Design one half of a walking character's front leg link; eight are needed a year. It meets the other half on a 48 x 10 mm seam face, the datum. A connector 17 mm wide swings on a 4 mm steel pin, 70 mm from the seam and held by this half. The connector's stop face lies 6.5 mm from the pin's axis and must meet the link at 22 degrees, where a stalled drive presses with about 800 N.

The half also carries one end of a servo. Its case is 20 mm wide, centred 15.5 mm behind the link's middle plane, and ends 30.3 mm from the seam. The ear has two holes 34.9 mm from the seam, 10.5 and 20.5 mm behind that plane, and seats 9.8 mm to one side of the centreline, facing it. Stall torque puts 46 N on this ear, which also shares the drive's pull of up to about 240 N with the servo's other ear.

Eight a year suits printing. I print the half in PETG with its front face on the bed, so the layers run along the link. Both ears are then reamed in one line to 3.97 mm for a pressed pin.

The end is forked by a slot 17.5 mm wide and 15 mm deep, which gives the connector 0.25 mm a side. The slot floor lies 9 mm from the pin, so its rear corner meets the stop face at 22 degrees. Behind the floor stands a 7 mm wall. As a 17.5 mm beam, 10 mm thick, it takes 800 N at about 22 MPa.

Between that wall and the dowels at the seam, the back is pocketed to a 2 mm skin to save mass. A block 14.2 mm wide rises from the back beside the pocket for the servo's ear, with two 3 mm pilots for tapping screws. Two 3.1 mm bores, 28 mm apart, take steel dowels across the glued seam.

The model, in CadQuery:

```python
"""Front link tail."""

import cadquery as cq

LINK_W, LINK_T, LINK_PINS, LINK_END, LINK_R = 48, 10, 140, 6, 2
SLOT_W = 17.5
SLOT_DEEP = 15
SKIN = 2
RIB = 3
STOP_BACK = 7  # wall behind the slot's floor, which meets the connector's stop face
PRESS_BORE = 3.97
DOWEL_L = 30
DOWEL_X = 14
DOWEL_BORE = 3.1
CRADLE_ROOT, CRADLE_BACK, CRADLE_R = 45, 33, 5  # half lengths of the servo cradle
CRADLE_LEAD = 3  # bevel on the block's rear corner beside the case, as on the other half, where the servo's lead passes
SERVO_Y, SERVO_OUT = 15.5, 12.5  # output behind the pins; case beyond the link's side
EDGE, PLAY = 0.5, 0.3  # lead-ins and bed edges; room round what is pushed into a print
SERVO_L = 40.4
SERVO_W = 20
SERVO_DOWN = 26.7
SERVO_AXIS = 10.1
EAR_PITCH = (49.5, 10)
PILOT = 3
PILOT_DEEP = 11.5
LINK_L = LINK_PINS + 2 * LINK_END
EAR_X = LINK_W / 2 + SERVO_OUT - SERVO_DOWN
SERVO_MID = SERVO_AXIS - SERVO_L / 2
EAR_HOLES = [(SERVO_MID + u * EAR_PITCH[0] / 2, v * EAR_PITCH[1] / 2) for u in (-1, 1) for v in (-1, 1)]
SIDES = (-1, 1)


def pin_bore(diameter, width):
    """A reamed bore along x, with a lead-in at both mouths."""
    r, half = diameter / 2, width / 2
    return (
        cq.Workplane("XY")
        .polyline([(-half, 0), (half, 0), (half, r + EDGE), (half - EDGE, r), (EDGE - half, r), (-half, r + EDGE)])
        .close()
        .revolve(360, (0, 0, 0), (1, 0, 0))
    )


def link_bar(low, high):
    """A link from z = low to high, forked where it reaches an end."""
    ends = [end for end in SIDES if end * LINK_L / 2 in (low, high)]
    bar = cq.Workplane("XY").box(LINK_W, LINK_T, high - low).translate((0, 0, (low + high) / 2))
    for end in ends:
        bar = bar.cut(cq.Workplane("XY").box(SLOT_W, 2 * LINK_T, 2 * SLOT_DEEP).translate((0, 0, end * LINK_L / 2)))
    bar = bar.edges("|Y").filter(lambda e: abs(e.Center().z) > LINK_PINS / 2).chamfer(EDGE)
    bar = bar.faces("<Y").edges().chamfer(EDGE)
    # the ears' ends are rounded
    bar = bar.intersect(cq.Workplane("XY").box(2 * LINK_W, LINK_T, LINK_L).edges("|X").fillet(LINK_R))
    for end in ends:
        bar = bar.cut(pin_bore(PRESS_BORE, LINK_W).translate((0, 0, end * LINK_PINS / 2)))
    return bar


end = -1

near, back = SERVO_MID + end * (SERVO_L / 2 + PLAY), SERVO_Y + SERVO_W / 2
outline = [(LINK_T / 2, near), (back, near), (back, SERVO_MID + end * CRADLE_BACK), (LINK_T / 2, SERVO_MID + end * CRADLE_ROOT)]
block_mid = (EAR_X + LINK_W / 2) / 2
block = (
    cq.Workplane("YZ", origin=(EAR_X, 0, 0))
    .polyline(outline)
    .close()
    .extrude(LINK_W / 2 - EAR_X)
    .edges(cq.selectors.NearestToPointSelector((block_mid, *outline[2])))
    .fillet(CRADLE_R)
    .edges(cq.selectors.NearestToPointSelector((block_mid, *outline[1])))
    .chamfer(CRADLE_LEAD)
)
pilots = (
    cq.Workplane("YZ", origin=(EAR_X, 0, 0))
    .pushPoints([(SERVO_Y + v, u) for u, v in EAR_HOLES if u * end > 0])
    .circle(PILOT / 2)
    .extrude(PILOT_DEEP)
)

low, high = DOWEL_L / 2 + RIB, LINK_L / 2 - SLOT_DEEP - STOP_BACK
pocket_w = LINK_W / 2 + EAR_X - RIB - 1
pocket = (
    cq.Workplane("XZ", origin=(0, LINK_T / 2, 0))
    .center(RIB - LINK_W / 2 + pocket_w / 2, end * (low + high) / 2)
    .rect(pocket_w, high - low)
    .extrude(LINK_T - SKIN)
    .edges("|Y")
    .fillet(2)
)

half = link_bar(*sorted((0, end * LINK_L / 2))).union(block).cut(pilots).cut(pocket)
half = (
    half.faces(">Z")
    .workplane(origin=(0, 0, 0))
    .pushPoints([(side * DOWEL_X, 0) for side in SIDES])
    .cskHole(DOWEL_BORE, DOWEL_BORE + 2 * EDGE, 90, DOWEL_L / 2 + EDGE)
)

result = half
```
